In a wafer robot's rotation joint, two bearings of 52 mm outside diameter stand 0.5 mm proud of their housing, and this part holds their outer rings down and carries the home switch. From the axis and the upper ring's face: the housing has six M3 threads on a 58 mm circle, the first on the x axis; a 47 mm shaft turns inside; the switch, centred at (0, 31.5), has screws at (−6.5, 27.5) and (−6.5, 35.5), and its slot begins 5.5 mm above its foot, while the vane's lower edge passes at 13 mm. Walls stand at x ±33 and a 15 mm round boss at radius 42 mm and 260°; the arm tilts the joint with 14 N m, and 200 are needed a year.

The vane sets the height. The switch's foot may lie at most 13 − 5.5 = 7.5 mm above the ring, so a 6 mm plate leaves 1.5 mm under the vane. It also gives the switch's M3 screws a full 6 mm of thread.

The plate is milled from 6061-T6. Its 48.5 mm hole overlaps the outer ring by 1.75 mm and clears the turning shaft by about 0.75 mm. The underside is flat. With the rings 0.5 mm proud, the six screws clamp the rings and not the housing.

The round part has a radius of 32.5 mm, which clears the side walls by 0.5 mm and the boss by 2 mm. A 20 mm wide tab carries the switch, blended into the round with 5.5 mm fillets. Both switch screws lie outside the bearing's 26 mm radius, so they can't touch the ring.

The part in CadQuery (millimetres):

```python
"""Bearing cap."""

import math
import cadquery as cq

TOWER_R = 32
TOWER_PCD = 58
CAP_T = 6
VANE_R = 31.5
CLEARANCE = {2: 2.4, 2.5: 2.9, 3: 3.4, 4: 4.5, 5: 5.5}
BEARINGS = {"688": (8, 16, 5), "698": (8, 19, 6), "6900": (10, 22, 6), "7900": (10, 22, 6), "71802": (15, 24, 5), "71804": (20, 32, 7), "71808": (40, 52, 7)}

SENSOR_HOLES = [(-4, 6.5), (4, 6.5)]

sensor_pad = (
    cq.Workplane("XY", origin=(-2, VANE_R, 0))
    .rect(20, 20)
    .extrude(CAP_T)
    .edges("|Z")
    .fillet(3)
)

cap = cq.Workplane("XY").circle(TOWER_R + 0.5).extrude(CAP_T).union(sensor_pad)

# the inside corners where the sensor's pad meets the rim
cap = (
    cap.edges("|Z")
    .filter(lambda e: abs(math.hypot(e.Center().x, e.Center().y) - TOWER_R - 0.5) < 0.01 and abs(e.Center().y) > 1)
    .fillet(5.5)
)

cap = cap.cut(cq.Workplane("XY").circle(BEARINGS["71808"][1] / 2 - 1.75).extrude(CAP_T))

# carriage screws
cap = cap.cut(
    cq.Workplane("XY")
    .polarArray(TOWER_PCD / 2, 0, 360, 6)
    .circle(CLEARANCE[3] / 2)
    .extrude(CAP_T)
)

# M3 threads for the turn sensor, which sits a quarter turn round
cap = cap.cut(
    cq.Workplane("XY")
    .pushPoints([(-y, VANE_R + x) for x, y in SENSOR_HOLES])
    .circle(3 / 2)
    .extrude(CAP_T)
)

result = cap
```
